One piece must hang a bell from its hinge and carry the clapper inside it. Heights are from the top of the bell's crown, on the bell's axis.

- Crown: 4.5 mm thick, with an 8.5 mm hole and a flat seat 20 mm across on top.
- Below it: a self-locking M8 nut, 13 mm across flats and 9.2 mm high, fitted from the mouth.
- Hinge: a 5.9 mm pin, 16 mm up. It crosses a fork whose slot is 6.1 mm wide and closed 12 mm above the pin. The cheeks reach 6 mm below the pin.
- Clapper: hangs on a split ring, 15 mm across with 1.5 mm wire, from a point 18.5 mm down. The ring's hole runs at right angles to the pin.

The bell must swing freely without rattling sideways. A hard tug puts 50 N on the ring. Indoor use, polished by hand, 1,000 a year.

The nut has to pass over whatever holds the clapper, and that shapes the lower end. Below an M8 stud the lug ends in a flat tab only 6.4 mm wide, which fits through the nut's thread. Once the split ring is in, the nut can't come off.

The stud is 15 mm long, enough for the 4.5 mm crown and the 9.2 mm nut. Its thread runs out inside the crown. The tab is 3 mm thick with a 3.5 mm hole, countersunk on both sides so that the ring can turn. A split ring has two turns side by side, and at 1.5 mm each they would fill the whole of a 3 mm hole and bind. The wider hole gives the ring 0.5 mm of play. At 50 N the metal beside it still sees under 10 MPa. The clapper's eyes take such rings too, so its designer is asked to open their 3 mm holes to 3.5 mm as well.

Above the crown an 18 mm collar, 16 mm across where it seats, spreads the clamping force. A 5.5 mm tongue rises from it, with 0.6 mm of play in the fork and a reamed 6 mm hole. Its rounded top clears the end of the slot as it swings.

The piece is turned from C360 brass bar, then tongue and tab are milled and cross-drilled.

CAD program (CadQuery, mm):

```python
"""Crown lug."""

import cadquery as cq

PIVOT_HOLE = 6
LUG_T, LUG_R, LUG_ROOT, LUG_DROP, LUG_TOP, COLLAR_R, COLLAR_H = 5.5, 7, 1.5, 16, 7.5, 9, 7.5
LUG_SIDE = [(COLLAR_R - 1, 0), (COLLAR_R - 1, 1.5, 0.8), (COLLAR_R, 2.5, 1), (COLLAR_R, COLLAR_H, 1), (LUG_R, COLLAR_H, 0.6), (LUG_R - 0.5, LUG_DROP + LUG_TOP, 2)]
STUD_D = 8
STUD_L = 15
TAB_D, TAB_DROP, TAB_END = 6.4, 18.5, 22.5  # its flat end carries the clapper, and is narrow enough for the nut to pass
STUD_SIDE = [(TAB_D / 2 - 0.8, -TAB_END), (TAB_D / 2, 0.8 - TAB_END), (TAB_D / 2, -STUD_L), (STUD_D / 2, 0.8 - STUD_L), (STUD_D / 2, 0)]
EYE_T, EYE_HOLE = 3, 3.5  # the split ring's two turns of 1.5 mm wire lie side by side in the hole
EYE_CHAMFER = 0.4


def outline(corners):
    """A flat shape through (x, y) or (x, y, rounding) corners."""
    points = [c[:2] for c in corners]
    shape = cq.Sketch().polygon(points + points[:1])
    for x, y, radius in (c for c in corners if len(c) == 3):
        shape = shape.reset().vertices(cq.selectors.NearestToPointSelector((x, y, 0))).fillet(radius)
    return shape.reset()


def eye_hole():
    """The room that a drill and two countersinks leave in a flat eye, along y."""
    r, half = EYE_HOLE / 2, EYE_T / 2
    # the countersinks run on past the faces, as they just touch the tab's root fillet
    side = [(0, half + EYE_CHAMFER), (r + 2 * EYE_CHAMFER, half + EYE_CHAMFER), (r, half - EYE_CHAMFER)]
    return (
        cq.Workplane("XY")
        .polyline(side + [(x, -y) for x, y in side[::-1]])
        .close()
        .revolve(360, (0, 0, 0), (0, 1, 0))
    )


lug = (
    cq.Workplane("XZ")
    .placeSketch(outline([(0, -TAB_END), *STUD_SIDE, *LUG_SIDE, (0, LUG_DROP + LUG_TOP)]))
    .revolve(360, (0, 0, 0), (0, 1, 0))
)
for plane, thickness, root, end in (("XZ", LUG_T, COLLAR_H, 30), ("YZ", EYE_T, -STUD_L, -30)):  # tongue and tab
    for side in (-1, 1):
        waste = outline([(side * thickness / 2, root, LUG_ROOT), (side * 12, root), (side * 12, end), (side * thickness / 2, end)])
        lug = lug.cut(cq.Workplane(plane).placeSketch(waste).extrude(COLLAR_R, both=True))

lug = lug.cut(cq.Workplane("YZ").center(0, LUG_DROP).circle(PIVOT_HOLE / 2).extrude(COLLAR_R, both=True))
lug = lug.cut(eye_hole().translate((0, 0, -TAB_DROP)))

result = lug
```
